A drone's battery is lifted out by its lid, so the lid is a lifting plate as well as a cover. The battery weighs up to 15 kg, and a jerk can triple that. Its case is 224 mm long (x) and 259 mm wide (y), with M4 threads at (±100, ±114) from the middle. Two handles stand on top, with tapped feet of 8 mm at (±99, ±83), and are screwed on from below. A separate rubber sheet under the lid keeps water out over the whole top. It is used outdoors, every gram counts, and 80 are made a year.

Lifting sets the thickness. With both handles in use, a jerk puts 110 N on each foot, 31 mm from the nearest case screw, which is 3.4 N m. The strip under the handle is 32 mm wide. At 3 mm thick, less its 4.5 mm hole, it sees about 83 MPa, well under the 190 MPa or so that 5052-H32 takes.

The middle of the lid carries little, and the rubber below keeps the water out, so three slots of 40 × 216 mm take away about 0.2 kg. Bars 18 mm wide remain between them to hold the rubber down.

The lid is a flat laser-cut plate, 220 × 259 mm, tumbled so that its edges are safe for hands, and then painted. All eight screw holes are 4.5 mm.

The part in CadQuery (millimetres):

```python
"""Pack lid."""

import cadquery as cq

CLEAR = {3: 3.4, 4: 4.5, 5: 5.5, 6: 6.6, 8: 8.5, 10: 10.5}
PACK_L = 224
PACK_W = 259
LID_T = 3
LID_SCREW_Y = 114
CASE_SCREW_X = PACK_L / 2 - 12
LID_SLOT, LID_SLOT_PITCH = (40, 216), 58
HANDLE_X = 99
HANDLE_Y = 83


def corners(x, y):
    return [(a, b) for a in (-x, x) for b in (-y, y)]


LID_SCREWS = corners(CASE_SCREW_X, LID_SCREW_Y)

slots = (
    cq.Workplane("XY")
    .rarray(LID_SLOT_PITCH, 1, 3, 1)
    .rect(*LID_SLOT)
    .extrude(LID_T)
    .edges("|Z")
    .fillet(5)
)

lid = (
    cq.Workplane("XY")
    .rect(PACK_L - 4, PACK_W)
    .extrude(LID_T)
    .edges("|Z")
    .fillet(3)
    .cut(slots)
    .faces(">Z")
    .workplane(origin=(0, 0, LID_T))
    .pushPoints(corners(HANDLE_X, HANDLE_Y) + LID_SCREWS)
    .hole(CLEAR[4])
)

result = lid
```
